Two joints in the cooling coil of a vacuum pump need a short connecting piece. With two in each pump, that makes 240 a year.

The coil is 8 x 0.8 mm copper tube, wound round a steel barrel of 184 mm outside radius, with its middle line at 188.1 mm. At a joint both tubes are at the same height. They leave the winding 14 degrees before and 14 degrees after the joint's middle and run straight toward each other, each for 34 mm along its tangent. Their lines therefore meet at 28 degrees, 193.9 mm from the barrel's axis, and each tube stops 13 mm short of that point. The next turns of the coil are about 22 mm above and below.

The piece must not touch the barrel. It carries water at up to 4 bar, must stay tight and should not narrow the bore.

A sleeve over both tubes keeps their full bore open. I use copper tube of 10 x 0.9 mm: its 8.2 mm bore leaves 0.1 mm all round the 8 mm coil for silver braze. Copper matches the coil, so both sides heat and expand alike under the torch.

The piece is about 42 mm long and laps each tube by 8 mm. That gives 3.14 x 8 x 8 = 200 mm2 of joint. Water at 4 bar pulls with 0.4 x 50 = 20 N, so the joint sees 0.1 MPa.

It has one bend of 28 degrees in the middle, where the two lines meet, with a radius of 20 mm.

A sleeve that followed the coil's own circle would reach in to 188.1 - 5 = 183.1 mm, which is 0.9 mm into the barrel. On the straight ends it starts 26 mm along the tangent and clears the wall by 0.9 mm at its closest.

The model, in OpenSCAD:

```openscad
// Coil coupling.

$fn = 96;

BRAZE_GAP = 0.1;
BARREL_R = 184;
COIL_D = 8;
COIL_R = BARREL_R + BRAZE_GAP + COIL_D / 2;
SPLAY = 14;  // the ends leave the wall this far before a joint, to give its coupling room
COIL_TAIL = 34;
LAP = 8;
LINK_D = 10;
LINK_T = 0.9;

d = LINK_D;
wall = LINK_T;
bend_r = 2 * LINK_D;
bend_x = (COIL_R - bend_r) / cos(SPLAY);  // the bend's centre
leg = (COIL_R - bend_r) * tan(SPLAY) - (COIL_TAIL - LAP);  // straight run on each side of the bend
bend_steps = 24;

// Sections along the path: [angle about the bend's centre, distance along the tangent there]
path = [
    [-SPLAY, -leg],
    for (i = [0 : bend_steps]) [SPLAY * (2 * i / bend_steps - 1), 0],
    [SPLAY, leg]
];

// A place on a section, u outward from the bend's centre and z up
function place(s, u, z) = [
    bend_x + (bend_r + u) * cos(s[0]) - s[1] * sin(s[0]),
    (bend_r + u) * sin(s[0]) + s[1] * cos(s[0]),
    z
];

// Point j of a section's outer (w = 0) or inner (w = 1) circle
function at(k, w, j) = (2 * k + w) * $fn + j % $fn;

module tube(path, d, wall) {
    last = len(path) - 1;
    polyhedron(
        points = [
            for (s = path, r = [d / 2, d / 2 - wall], j = [0 : $fn - 1])
                place(s, r * cos(360 * j / $fn), r * sin(360 * j / $fn))
        ],
        faces = [
            // outside
            for (k = [0 : last - 1], j = [0 : $fn - 1])
                [at(k, 0, j), at(k, 0, j + 1), at(k + 1, 0, j + 1), at(k + 1, 0, j)],
            // bore
            for (k = [0 : last - 1], j = [0 : $fn - 1])
                [at(k, 1, j), at(k + 1, 1, j), at(k + 1, 1, j + 1), at(k, 1, j + 1)],
            // ends
            for (j = [0 : $fn - 1])
                [at(0, 0, j), at(0, 1, j), at(0, 1, j + 1), at(0, 0, j + 1)],
            for (j = [0 : $fn - 1])
                [at(last, 0, j), at(last, 0, j + 1), at(last, 1, j + 1), at(last, 1, j)]
        ],
        convexity = 4
    );
}

tube(path, d, wall);
```
